Each robot has four small spur drives, for two wheels and two side brushes, and all use this first reduction gear. That makes 400,000 a year.

Datum: the motor's face; heights are along the shaft. The gear turns on a fixed 2 mm steel pin, 15 mm from the motor, between a boss that ends at 3.0 and one that starts at 10.8. The motor's pinion has 12 teeth of module 0.5, shifted by +0.3, from 2.8 to 6.8. The next wheel has 45 teeth of module 0.6, shifted by -0.3, from 6.8 to 10.2, with its axis 17.1 mm from this one. Pressure angle is 20°.

It runs at 1,200 rpm in the wheel drives and 1,900 in the brush drives. A stalled wheel puts 0.058 N m on it. Grease is applied once. We cannot cut gears.

Acetal runs well on steel and against nylon or acetal with one greasing, and moulding gives both sets of teeth in one shot.

The centre distances settle the teeth: 48 of module 0.5 toward the motor and 12 of module 0.6 toward the next wheel. Twelve teeth would be undercut without a shift; +0.3 just avoids it. The large wheel gets -0.3, so the distance to the motor stays at 15 mm.

The stall torque puts 0.058/0.0036 = 16 N on a pinion tooth. Over 3.4 mm of contact, with a form factor of 0.3, that is 26 MPa, which acetal takes for short peaks.

The wheel is 2.6 mm thick and the pinion 4.4 mm. A 5 mm collar, 0.4 mm high, carries the thrust on a small radius, and 0.2 mm of end play remains at each side. The bore is 2.12 mm. The mould parts at the wheel's face.

The part in CadQuery (millimetres):

```python
"""First gear."""

import math
import cadquery as cq


def polar(radius, angle):
    return radius * math.cos(math.radians(angle)), radius * math.sin(math.radians(angle))


BACKLASH, SHIFT = 0.16, 0.3  # in modules
PINION_TEETH = 12
FIRST_TEETH, FIRST_MODULE = 48, 0.5
SECOND_MODULE = 0.6
FIRST_Z = 3.2, 3.6, 6.2, 10.6  # thrust collar, wheel, pinion, end
PIN_D = 2


def gear_outline(z, teeth, module, shift, gap_behind=False):
    """Involute teeth of 20 degrees, with a tooth toward +x, or a gap toward -x."""
    angle, pitch = math.radians(20), teeth * module / 2
    base, tip, root = pitch * math.cos(angle), pitch + (1 + shift) * module, pitch - (1.25 - shift) * module
    half_at_pitch = (math.pi / 2 + 2 * shift * math.tan(angle) - BACKLASH / 2) / teeth
    step, middle_r = 360 / teeth, (base + tip) / 2
    first = 180 + step / 2 if gap_behind else 0

    def involute(a):
        return math.tan(a) - a

    def on(r, side, middle):
        half = half_at_pitch + involute(angle) - involute(math.acos(min(base / r, 1)))
        return polar(r, middle + side * math.degrees(half))

    outline = cq.Workplane("XY", origin=(0, 0, z)).moveTo(*on(base, -1, first))
    for k in range(teeth):
        middle = first + k * step
        outline = (
            outline
            .threePointArc(on(middle_r, -1, middle), on(tip, -1, middle))
            .lineTo(*on(tip, 1, middle))
            .threePointArc(on(middle_r, 1, middle), on(base, 1, middle))
            .lineTo(*on(root, 1, middle))
            .lineTo(*on(root, -1, middle + step))
        )
        if k < teeth - 1:
            outline = outline.lineTo(*on(base, -1, middle + step))
    return outline.close()


collar, face, step, end = FIRST_Z

wheel = gear_outline(face, FIRST_TEETH, FIRST_MODULE, -SHIFT, gap_behind=True).extrude(step - face)
pinion = gear_outline(step, PINION_TEETH, SECOND_MODULE, SHIFT).extrude(end - step)
thrust_collar = cq.Workplane("XY", origin=(0, 0, collar)).circle(5 / 2).extrude(face - collar)
bore = cq.Workplane("XY", origin=(0, 0, collar)).circle((PIN_D + 0.12) / 2).extrude(end - collar)

result = wheel.union(pinion).union(thrust_collar).cut(bore)
```
